An underwater vehicle, built 60 times a year, needs a streamlined mast that holds its aerials clear of the water at the surface, goes down to 305 m at up to 5 knots, and can be changed without opening the hull. Heights are from the axis of the 95 mm radius hull and x is forward from the middle of a metal foot, 56 × 20 mm with 8 mm corners, whose top is at 109 mm and which has M3 threads right across it at x = ±21, 105 mm high; a 14 mm socket at x = −2 rises through it to 116 mm, with a 7 mm screw head, 4 mm high, 14 mm to each side. The aerial block, 84 × 26 × 14 mm with 10 mm corners, lies at x = −48 from 161 mm up, its top 2 mm inside a clear window ring that starts at 173 mm, and its lead leaves the underside at x = −18 and ends in a 10 mm plug with a 12 mm collar that must sit at 128 mm, above the socket.

Rounded sections that change at every height, with pockets from above and below, suit powder-printed PA12. At 60 masts a year a mould would not pay.

The body leans aft, from 88 mm long at the hull to 130 mm at the top, to carry the aerials, which lie mostly behind the foot. A pocket with 0.3 mm of play drops over the foot. Above it, a recess up to 118 mm clears the socket and screw heads. The aerial block, lead and plug go in from the top through one connected well, which is then filled with resin, so no air space remains there for the sea to crush.

The lower recess floods and drains through three slots at the hull, and its air leaves to both sides through a 3 mm cross hole at x = 10, 117 mm high. Without an outlet at the top, about 3 ml of air would stay under the roof at the surface, so the hole cuts 0.5 mm into the roof. It passes 2.5 mm above the screw head. Four M3 screws enter the foot from the sides, each head bearing on 2.2 mm of nylon. Setting the mast down on its foot mates the plug; removing four screws frees it.

The part in FreeCAD (millimetres):

```python
"""Antenna fin. The aerials and the plug on their lead drop in from above and are bonded and potted; the plug mates as the fin is set on its foot."""

import math
import FreeCAD as App
import Part
from FreeCAD import Vector

LENGTH = 2390
HULL_R = 95
CLEAR = {3: 3.4, 4: 4.5, 5: 5.5, 6: 6.6}
ANTENNA_ROWS = ((88, -40, 50, 20), (98, -41, 46, 19), (108, -42, 40, 17.5), (119, -46, 34, 16), (129, -55, 28, 15), (138, -69, 23, 15.5),
                (147, -89, 18, 18.5), (156, -108, 14, 22), (165, -119, 10, 24), (173, -123, 7, 24))  # z, aft end, front end, half width
EGG = 0.25
ANTENNA_SEAT_Z, ANTENNA_FOOT, ANTENNA_FOOT_R = 94, (56, 20, 15), 8
ANTENNA_SCREW_X, ANTENNA_SCREW_Z, ANTENNA_SCREW_Y = 21, 105, 12.5
FEED_X, ANTENNA_BOLT_X, LEAD_X = -2, 14, -18  # wet-mate socket, the foot's bolts on either side of it, the aerials' lead
FEED_SOCKET, FEED_PLUG_D, FEED_COLLAR, FEED_COLLAR_Z = (14, 22, 10), 10, (12, 8), 128  # diameter, height, depth; diameter, height
ANTENNA_DRAINS, ANTENNA_VENT_X, ANTENNA_VENT_Z = (-6, 0, 6), 10, 117  # the vent cuts 0.5 into the recess's roof, so no air stays under it
AERIAL, AERIAL_X, AERIAL_Z = (84, 26, 14), -48, 161
AFT = (-1, 0, 0)
PORT = (0, 1, 0)
UP = (0, 0, 1)
DOWN = (0, 0, -1)
SIDES = (-1, 1)


def corners(x, y):
    return [(i * x, j * y) for i in SIDES for j in SIDES]


def rod(at, along, d, length):
    return Part.makeCylinder(d / 2, length, Vector(*at), Vector(*along))


def saddle(z=0):
    """Seats a fitting on the hull's curve."""
    return rod((LENGTH / 4, 0, z), AFT, 2 * HULL_R, LENGTH / 2)


def rounded_block(x, z, length, width, height, r):
    """A block centred on (x, 0), standing on z, with its upright edges rounded."""
    block = Part.makeBox(length, width, height, Vector(x - length / 2, -width / 2, z))
    upright = [e for e in block.Edges if e.BoundBox.ZLength > height / 2]
    return block.makeFillet(r, upright)


def slot(x1, x2, d, z, height):
    """An upright slot along x, with its end centres at x1 and x2."""
    r = d / 2
    outline = [
        Part.LineSegment(Vector(x1, -r, z), Vector(x2, -r, z)),
        Part.Arc(Vector(x2, -r, z), Vector(x2 + r, 0, z), Vector(x2, r, z)),
        Part.LineSegment(Vector(x2, r, z), Vector(x1, r, z)),
        Part.Arc(Vector(x1, r, z), Vector(x1 - r, 0, z), Vector(x1, -r, z)),
    ]
    return Part.Face(Part.Wire([c.toShape() for c in outline])).extrude(Vector(0, 0, height))


def antenna_foot(z, height, play=0):
    return rounded_block(0, z, ANTENNA_FOOT[0] + 2 * play, ANTENNA_FOOT[1] + 2 * play, height, ANTENNA_FOOT_R + play)


def egg(z, aft, front, half):
    """A streamlined level section of the antenna."""
    turns = [2 * math.pi * k / 20 for k in range(20)]
    points = [Vector((aft + front) / 2 + (front - aft) / 2 * math.cos(t), half * math.sin(t) * (1 + EGG * math.cos(t)), z) for t in turns]
    curve = Part.BSplineCurve()
    curve.interpolate(Points=points, PeriodicFlag=True)
    return Part.Wire([curve.toShape()])


def aerial(z, height, play=0):
    return rounded_block(AERIAL_X, z, AERIAL[0] + 2 * play, AERIAL[1] + 2 * play, height, 10 + play)


room = FEED_SOCKET[1] + 2
fin = Part.makeLoft([egg(*row) for row in ANTENNA_ROWS], True, False, False, 8)
fin = fin.cut(saddle())
fin = fin.cut(antenna_foot(HULL_R - 5, ANTENNA_SEAT_Z + ANTENNA_FOOT[2] - HULL_R + 5.3, 0.3))

recess = slot(FEED_X - ANTENNA_BOLT_X, FEED_X + ANTENNA_BOLT_X, 12, ANTENNA_SEAT_Z, room)
recess = recess.fuse(rod((FEED_X, 0, ANTENNA_SEAT_Z), UP, FEED_SOCKET[0] + 1, room)).removeSplitter()
fin = fin.cut(recess)

fin = fin.cut(aerial(AERIAL_Z, AERIAL[2], 0.3))
fin = fin.cut(slot(LEAD_X, FEED_X, FEED_COLLAR[0] + 0.4, FEED_COLLAR_Z, ANTENNA_ROWS[-1][0] - FEED_COLLAR_Z))
fin = fin.cut(rod((FEED_X, 0, FEED_COLLAR_Z), DOWN, FEED_PLUG_D + 0.4, room))
for u, y in corners(ANTENNA_SCREW_X, ANTENNA_SCREW_Y):
    fin = fin.cut(rod((u, 0, ANTENNA_SCREW_Z), (0, y, 0), CLEAR[3], 25))
    fin = fin.cut(rod((u, y, ANTENNA_SCREW_Z), (0, y, 0), 6.4, 15))
for u in ANTENNA_DRAINS:
    fin = fin.cut(Part.makeBox(3, 50, 6, Vector(u - 1.5, -25, HULL_R - 5)))
fin = fin.cut(rod((ANTENNA_VENT_X, -25, ANTENNA_VENT_Z), PORT, 3, 50))

result = fin
Part.show(result)
```
